On a grab's rotator, one plate must tie the fixed housing to the turning motor; 30 are needed a year. Measured from the rotator's axis and the housing's seat on top of the plate, the housing has a 149.9 mm spigot and four M12 screws at (±78, ±54) mm that come from below. The motor's axis lies 142 mm to the front, with an 82.5 mm pilot and two M12 screws 53.2 mm either side. Its 76 mm pinion is lowered through the plate. A 224 mm ring gear turns underneath, its top 21 mm below the seat, inside a gear case of 130 mm outer radius that hangs from the plate. A motor guard 250 mm wide stands on top and reaches 215 mm forward. The drive puts 1,050 Nm about the rotator's axis into the plate.

The ring gear leaves 21 mm, so the plate is 20 mm S355 with a recess 1 mm deep and 226 mm wide underneath. That gives the gear 2 mm of air and guards against a plate rolled thick.

The housing's screws sit in counterbores 13 mm deep, which keeps their heads out of the gear's way and leaves 7 mm of plate under them. Their share of the drive's torque is 1,050 Nm/(4 × 0.095 m) = 2.8 kN each, a light load for M12.

The outline is a 130 mm radius over the gear case, run forward into the guard's shape with its front corners cut off. The motor's screws thread into the plate itself.

The blank is profile-cut and the gear case welded on. Then the 150 mm and 82.6 mm bores and the recess are machined in one set-up, because the distance between the bores sets the gears' mesh.

The model, in CadQuery:

```python
"""Deck. The origin lies on the rotator's axis at half the plate's thickness, 10 mm below the housing's seat; z points up and the motor lies toward -y."""

import cadquery as cq

SCREW_HOLE = 13.5
MODULE = 4
GEAR_TEETH = 54
PINION_TEETH = 17
MOTOR_Y = -MODULE * (GEAR_TEETH + PINION_TEETH) / 2
MOTOR_SPIGOT = 82.5
MOTOR_SCREW_X = 53.2
CASE_WALL = 16
CASE_CLEAR = 2
DECK_T = 20
DECK_SCREWS = (156, 108)
DECK_RECESS = (226, 1)  # keeps the ring gear clear of a deck whose plate is rolled thick
HOUSING_SPIGOT = 150
GUARD_X = 125
GUARD_Y = 215
GUARD_CORNER = 42

CASE_R = MODULE * (GEAR_TEETH + 2) / 2 + CASE_CLEAR
MOTOR_SCREWS = [(s * MOTOR_SCREW_X, MOTOR_Y) for s in (-1, 1)]
DECK_BORES, DECK_SINK = [(0, 0, HOUSING_SPIGOT), (0, MOTOR_Y, MOTOR_SPIGOT + 0.1)], (20, 13)

deck = (
    cq.Workplane("XY", origin=(0, 0, -DECK_T / 2))
    .circle(CASE_R + CASE_WALL)
    .extrude(DECK_T)
    .polyline([
        (-GUARD_X, 0),
        (-GUARD_X, GUARD_CORNER - GUARD_Y),
        (GUARD_CORNER - GUARD_X, -GUARD_Y),
        (GUARD_X - GUARD_CORNER, -GUARD_Y),
        (GUARD_X, GUARD_CORNER - GUARD_Y),
        (GUARD_X, 0),
    ])
    .close()
    .extrude(DECK_T)
)
for x, y, d in DECK_BORES + [(*p, 12) for p in MOTOR_SCREWS]:
    deck = deck.pushPoints([(x, y)]).circle(d / 2).cutThruAll()

deck = (
    deck.faces("<Z").workplane(origin=(0, 0, 0))
    .rarray(*DECK_SCREWS, 2, 2)
    .cboreHole(SCREW_HOLE, *DECK_SINK)
    .faces("<Z").workplane(origin=(0, 0, 0))
    .hole(*DECK_RECESS)
)

result = deck
```
